Wanted: the thumb nut that locks a stove's chimney, turned by hand without tools. Heights are from the top of the chimney's foot, on which it tightens.

The foot is 2 thick and has an 8.8 hole. A slot 4.4 wide leads from it to the left. The bolt through it has a neck 6.2 across that ends 0.1 below the top, an M4 × 0.7 thread from 1.3 to 5.8, and a rolled tip, 4.4 wide, from 5.8 to 6.2.

The bolt may slide left along the slot only after the nut has been slackened by more than one turn. After two turns the tip must stop the nut. The tip should not scratch fingers. A window frame overhangs from 7.5 upward, 6 behind the axis. Finger force may clamp with about 400 N. Damp; the deck under the foot gets to about 110 °C in use (estimated). 1,000 a year.

To block the slide, part of the nut must sit down in the 8.8 hole. A cone, 8.5 wide at the top and 0.8 deep, does this. The thread lifts it out after 0.8/0.7 = 1.1 turns, and its 45 degree side helps it ride out of the hole. A 6.5 recess inside the cone clears the bolt's neck.

The body is 11 across and 7 high, knurled, with 0.5 chamfers. Slackened, it rises past the window frame but stays 0.5 in front of it.

The M4 thread runs from 0.4 to 4.4. Above it a 5.5 bore, 2.6 deep, houses the rolled tip. The bore's floor meets the tip after 1.4, which is two turns. Tightened, the tip lies 0.8 below the nut's top, away from fingers.

I turn it from brass C360, which doesn't seize on a stainless thread. The nut gets about as hot as the deck, and bare brass at 110 °C burns fingers at a touch. Nothing in its shape prevents that, so the stove's instructions must say to let it cool before the nut is turned.

The model, in OpenSCAD:

```openscad
// Lock nut.

$fn = 96;

PLATE = 2;
M4 = 4;
M4_PITCH = 0.7;
EDGE = 0.5;
LOCK_TURNS = 2;
BOLT_L = 9.8;
NUT_D = 11;
NUT_H = 7;
CONE_D = 8.5;
CONE_H = 0.8;
NUT_RECESS = 6.5;
NUT_RECESS_L = 1.2;
NUT_BORE = 5.5;
NUT_FLOOR = BOLT_L - 2 * PLATE - LOCK_TURNS * M4_PITCH;  // of the nut's counterbore

eps = 0.01;

module thumb_nut() {  // knurled rim
    difference() {
        rotate_extrude()
            polygon([
                [0, 0],
                [NUT_D / 2 - EDGE, 0],
                [NUT_D / 2, EDGE],
                [NUT_D / 2, NUT_H - EDGE],
                [NUT_D / 2 - EDGE, NUT_H],
                [0, NUT_H]
            ]);
        translate([0, 0, -eps])
            cylinder(d = M4, h = NUT_H + 2 * eps);
    }
}

module cone() {  // runs on into the nut by eps
    translate([0, 0, -CONE_H])
        cylinder(r1 = CONE_D / 2 - CONE_H, r2 = CONE_D / 2 + eps, h = CONE_H + eps);
}

module recess() {
    translate([0, 0, -CONE_H - eps])
        cylinder(d = NUT_RECESS, h = NUT_RECESS_L + eps);
}

module nut() {
    difference() {
        union() {
            thumb_nut();
            cone();
        }
        recess();
        translate([0, 0, NUT_FLOOR])
            cylinder(d = NUT_BORE, h = NUT_H - NUT_FLOOR + eps);
    }
}

nut();
```
